When an office file is shut, the crowns of its two wire arches pass through slots in the front cover. This part edges one slot and must also hold the cover on the wire. The cover is 2.48 mm thick and its slot is 40.4 x 10.4 mm with round ends. The 4 mm wire runs along the slot's long centre line, its own centre 2.0 mm outward from the cover's inner face at mid-slot. Its crown can spring about 1 mm sideways. Each part must resist at least 3 N drawing the cover off the wire, and let go when the cover is pulled open by hand. That happens 10,000 times. Two go in each file, so 4,000,000 a year.

The edging and the catch can be one piece of 0.4 mm DC01, drawn, pierced, nickel plated and clinched through the cover. The flange is 44 x 14 mm outside, and the opening is 39.2 x 9.2 mm, which leaves 2.6 mm on each side of the wire.

For the catch, the piercing punch leaves a nib standing in the floor, at the middle of one long side. Its tip ends 1.1 mm from the centre line. The wire's radius is 2 mm, so the nib reaches 0.9 mm under the crown. To pass, the wire springs aside by that amount, well within the free 2.6 mm opposite.

The tip is rounded to 1.5 mm, so that it slides on the wire. The nib lies level with the clinched rim, its outer side flush with the inner face of the cover, where it sits just under the round of the wire.

The rim can't run on past the nib: the wall of one sheet would have to turn outward and inward at the same place. So the rim is left out over 10 mm at the nib, whose root is 7.2 mm wide at the wall, and a notch 1.4 mm wide on each side parts the two. Before plating, the floor's corner is pressed flat in the nib, which is then bent inward from the wall at the rim's level. The rest is clinched outward on the cover, by a tool that is cut away over the nib.

CAD program (FreeCAD, mm):

```python
"""Slot eyelet. z = 0 is the cover's outer face and z points outward; the cover's inner face is at z = -COVER."""

import math
import FreeCAD as App
import Part
from FreeCAD import Vector

FILM, BOARD, PAPER = 0.08, 2.2, 0.2  # PP wrap, greyboard and its lining
COVER = FILM + BOARD + PAPER
EYELET_T, EYELET_FLANGE, EYELET_CROWN, EYELET_R = 0.4, 2.4, 0.9, 0.7
EYELET_RIM = 1.8
RIM_GAP = 10  # the rim is left out here, where the wall turns inward to the nib
FOOT = -COVER - EYELET_T / 2 + EYELET_R  # height at which the wall begins to turn
SLOT_L = 44
SLOT_W = 14
NIB_R, NIB_CATCH = 1.5, 0.9  # the nib springs the arch aside and lies under its crown
WIRE = 4
NIB_POINT = WIRE / 2 - NIB_CATCH - NIB_R * (math.sqrt(2) - 1)


def eyelet_section(width, rim=EYELET_RIM):
    """Section (radius, z) of an eyelet: sloping flange, wall and turned-out rim."""
    edge = width / 2
    wall = edge - EYELET_FLANGE + EYELET_T / 2  # middle of the wall
    slope = (EYELET_CROWN - EYELET_T / 2) / (edge - wall)
    tilt = math.degrees(math.atan(slope))
    stretch = math.hypot(1, slope)  # length along z per length square to the flange
    half = EYELET_T / 2 * stretch

    # both bends have their centres at the same radius
    centre = wall + EYELET_R
    top = EYELET_CROWN - slope * EYELET_R - EYELET_R * stretch
    bottom = FOOT
    outer, inner = EYELET_R + EYELET_T / 2, EYELET_R - EYELET_T / 2

    def bend(z, radius, angle):
        a = math.radians(angle)
        return Vector(0, centre + radius * math.cos(a), z + radius * math.sin(a))

    def arc(z, radius, start, end):
        return Part.Arc(
            bend(z, radius, start), bend(z, radius, (start + end) / 2), bend(z, radius, end)
        ).toShape()

    wire = Part.Wire([
        Part.makePolygon([
            bend(top, inner, 90 - tilt),
            Vector(0, edge, EYELET_T / 2 - half),
            Vector(0, edge, EYELET_T / 2 + half),
            bend(top, outer, 90 - tilt),
        ]),
        arc(top, outer, 90 - tilt, 180),
        Part.makeLine(bend(top, outer, 180), bend(bottom, outer, 180)),
        arc(bottom, outer, 180, 270),
        Part.makePolygon([
            bend(bottom, outer, 270),
            Vector(0, wall + rim, -COVER - EYELET_T),
            Vector(0, wall + rim, -COVER),
            bend(bottom, inner, 270),
        ]),
        arc(bottom, inner, 270, 180),
        Part.makeLine(bend(bottom, inner, 180), bend(top, inner, 180)),
        arc(top, inner, 180, 90 - tilt),
    ])
    return Part.Face(wire)


def round_oval(width, straight):
    """An eyelet's section led round an oval with straights along x."""
    section = eyelet_section(width)
    section.translate(Vector(straight / 2, 0, 0))
    side = section.extrude(Vector(-straight, 0, 0))
    end = section.revolve(Vector(straight / 2, 0, 0), Vector(0, 0, -1), 180)
    half = side.fuse(end)
    other = half.copy()
    other.rotate(Vector(0, 0, 0), Vector(0, 0, 1), 180)
    return half.fuse(other).removeSplitter()


def rim_gap():
    """What is notched out of the wall's foot and the rim at the nib."""
    return Part.makeBox(
        RIM_GAP, SLOT_W, 2 * EYELET_R, Vector(-RIM_GAP / 2, 0, FOOT - 2 * EYELET_R)
    )


def nib(root):
    """Tongue with a rounded tip, flat as far as root, and the bend that joins it to the wall."""
    reach = NIB_R / math.sqrt(2)
    outer, inner = EYELET_R + EYELET_T / 2, EYELET_R - EYELET_T / 2
    middle = math.sqrt(0.5)  # sine and cosine halfway round the bend
    half = root - NIB_POINT

    def arc(radius):
        return Part.Arc(
            Vector(-half, root, FOOT - radius),
            Vector(-half, root + radius * middle, FOOT - radius * middle),
            Vector(-half, root + radius, FOOT),
        ).toShape()

    bend_wire = Part.Wire([
        arc(outer),
        Part.makeLine(Vector(-half, root + outer, FOOT), Vector(-half, root + inner, FOOT)),
        arc(inner),
        Part.makeLine(Vector(-half, root, FOOT - inner), Vector(-half, root, FOOT - outer)),
    ])
    bend = Part.Face(bend_wire).extrude(Vector(2 * half, 0, 0))

    left = Vector(-reach, NIB_POINT + reach, -COVER)
    right = Vector(reach, NIB_POINT + reach, -COVER)
    tongue_wire = Part.Wire([
        Part.makePolygon([
            right,
            Vector(half, root, -COVER),
            Vector(-half, root, -COVER),
            left,
        ]),
        Part.Arc(left, Vector(0, WIRE / 2 - NIB_CATCH, -COVER), right).toShape(),
    ])
    tongue = Part.Face(tongue_wire).extrude(Vector(0, 0, -EYELET_T))
    return tongue.fuse(bend)


result = round_oval(SLOT_W, SLOT_L - SLOT_W).cut(rim_gap()).fuse(
    nib(SLOT_W / 2 - EYELET_FLANGE + EYELET_T / 2 - EYELET_R)
).removeSplitter()
Part.show(result)
```
